- Props an upright steel bulkhead from behind and, on the machine's left, carries a belt idler. One shape must serve both sides.
- Datum: the bulkhead's rear face for y, the frame's top for z.
- Bulkhead: 4.8 mm plate, 437 mm high.
- Frame: flat steel tubes at z 0, from y 0 to 161.
- Idler: M12 stud at y 59, set by hand anywhere from z 102 to 232. The belt's middle runs 44.5 mm outboard of the brace's outer face.
- Idler load: 1 kN, mostly downward.
- On the right, a 12 mm hose crosses at y 71, z 40.
- Engine vibration, oil and dust; neighbours are weldable.
- 1,000 a year.

A flat plate on edge is stiff in the direction in which the bulkhead wants to lean. I cut it by laser from 6.35 mm S235 and weld it along its foot and its front edge. The foot is 155 mm long and the plate rises to z 377. Its rear edge slopes in toward the top, where less bending is left to carry.

The idler's stud slides in an upright slot 13.5 mm wide with 130 mm between its end centres. The belt pulls 48 mm from the plate's middle, which gives 48 N m. The weakest level is the hose's window below, where 55 mm of plate remain, with a modulus of 370 mm³, so the stress is at most 130 MPa.

A window of 90 x 55 mm with 12 mm corners lets the hose through. Both cut-outs are in every plate, so the two sides share one blank and nobody can fit the wrong one.

The model, in build123d:

```python
"""Bulkhead brace. One stands on each rail behind the bulkhead. The left one takes the tiller belt's idler, and a hose passes the right one.

The plate is drawn lying flat, in the machine's coordinates: x here is the brief's y + 1030.76, y here is the brief's z + 308, and the thickness runs along z from 0."""

from build123d import *

PLATE = 4.76
THICK = 6.35
CLEAR = {3: 3.4, 4: 4.5, 5: 5.5, 6: 6.6, 8: 9, 10: 11, 12: 13.5, 14: 15.5, 16: 17.5}  # clearance holes
FRAME_TOP = 308
BULKHEAD_Y = 1026
BRACE_EDGE, BRACE_WINDOW = [(1186, FRAME_TOP), (1150, 520), (1060, 685)], ((90, 55), (1105, 352.5))
TILLER_IDLER = ((1090, 493), 62, (410, 540))


def corners(size, centre=(0, 0)):
    return [(centre[0] + i * size[0] / 2, centre[1] + j * size[1] / 2) for i, j in ((1, 1), (-1, 1), (-1, -1), (1, -1))]


def idler_slot(idler):
    """The upright slot in which a belt idler is set."""
    (y, _), _, (low, high) = idler
    with BuildSketch(mode=Mode.PRIVATE) as opening:
        with Locations((y, (low + high) / 2)):
            SlotCenterToCenter(high - low, CLEAR[12], rotation=90)
    return opening.sketch


def outline(points, radius=0):
    """A polygon's face, its corners rounded."""
    face = Face(Wire.make_polygon(points))
    face = face if face.normal_at().Z > 0 else Face(Wire.make_polygon(points[::-1]))
    return face.fillet_2d(radius, face.vertices()) if radius else face


with BuildPart() as brace:
    extrude(outline([(BULKHEAD_Y + PLATE, FRAME_TOP), *BRACE_EDGE, (BULKHEAD_Y + PLATE, BRACE_EDGE[-1][1])]), amount=THICK)
    extrude(outline(corners(*BRACE_WINDOW), 12), amount=THICK, mode=Mode.SUBTRACT)
    extrude(idler_slot(TILLER_IDLER), amount=THICK, mode=Mode.SUBTRACT)

result = brace.part
```
